Each of a helicopter's two blade grips needs an arm that turns it about the blade's long axis when a control link pushes or pulls, with up to 260 N if the servos stall. Taking x outward from the rotor axis and y sideways from the pitch axis, the grip offers a flat at y 10, 9.2 mm wide and running from x 21.5 to 52, with M3 threads at x 33 and 40; the link's ball is centred at x 0, y 36, has a 3 mm bore along x and ends at x 4. The hub between them reaches x 20.5 and y 11, and the yearly need is 120 arms.

The ball sits beside the hub while the foot sits outside it, so the arm has to reach back round the hub's corner. I draw it as one flat profile, 8 mm thick, which fits on the 9.2 mm flat and mills from a block in two set-ups; the cross holes follow in a jig.

The foot runs from x 21.5 to 50 and is 4 mm thick, with two clearance holes for the M3 screws and two blind holes for dowels. It starts 1 mm outside the hub. From there the arm slants to a square end at x 4, where the ball's face seats. An M3 thread runs right through this end along x, about 12 mm long.

The offset load both bends and twists the arm. I use 7075-T6 for its strength at low mass, and put 3.2 mm radii in both inside corners, where the slanted part meets the foot.

The screws alone wouldn't hold the foot at the full 260 N: they are only 7 mm apart and the ball is 40 mm from the outer one, so friction at the inner one would have to hold 260 x 40 / 7 = 1490 N, and an M3 screw tightened to 4 kN gives 800 N at best. The foot would slip in its 3.4 mm holes and put the blade's pitch out by up to 3 degrees. So two hardened steel dowels, 2 mm thick and 6 mm long, take the load at x 28 and 47, each pressed 3 mm into the arm. They are 19 mm apart, and the inner one carries 260 x 47 / 19 = 643 N: 205 MPa of shear in the steel and a mean pressure of 107 MPa on the aluminium, which both can bear.

I ask the grip's designer for two reamed 2 mm holes in the flat, also at x 28 and 47. They should be 3.3 mm deep in the 4 mm wall, so that the dowels don't bottom and hold the foot off the flat. The inner hole stays 1 mm clear of the grip's bearing seat.

The part in CadQuery (millimetres):

```python
"""Pitch arm."""

import cadquery as cq

CLEAR = {3: 3.4, 4: 4.5, 5: 5.5, 6: 6.6}
BALL_HALF = 4
GRIP_FLAT = 10
PITCH_ARM = 36
PITCH_ARM_SCREWS = (33, 40)
PITCH_ARM_DOWELS = (28, 47)  # they take the link's load, which would make the screws slip

out = GRIP_FLAT + 4

arm = (
    cq.Workplane("XY")
    .polyline([
        (50, GRIP_FLAT),
        (50, out),
        (28.2, out),
        (14, PITCH_ARM + 4),
        (BALL_HALF, PITCH_ARM + 4),
        (BALL_HALF, PITCH_ARM - 4),
        (21.5, 17),
        (21.5, GRIP_FLAT),
    ])
    .close()
    .extrude(4, both=True)
)
for x, y, radius in [(50, out, 1), (28.2, out, 3.2), (14, PITCH_ARM + 4, 2), (21.5, 17, 3.2)]:
    arm = arm.edges(cq.selectors.NearestToPointSelector((x, y, 0))).fillet(radius)

ball_screw = cq.Workplane("YZ", origin=(BALL_HALF, PITCH_ARM, 0)).circle(3 / 2).extrude(14)
screws = (
    cq.Workplane("XZ", origin=(0, out, 0))
    .pushPoints([(x, 0) for x in PITCH_ARM_SCREWS])
    .circle(CLEAR[3] / 2)
    .extrude(4)
)
dowels = (
    cq.Workplane("XZ", origin=(0, GRIP_FLAT, 0))
    .pushPoints([(x, 0) for x in PITCH_ARM_DOWELS])
    .circle(2 / 2)
    .extrude(-3)
)

result = arm.cut(ball_screw).cut(screws).cut(dowels)
```
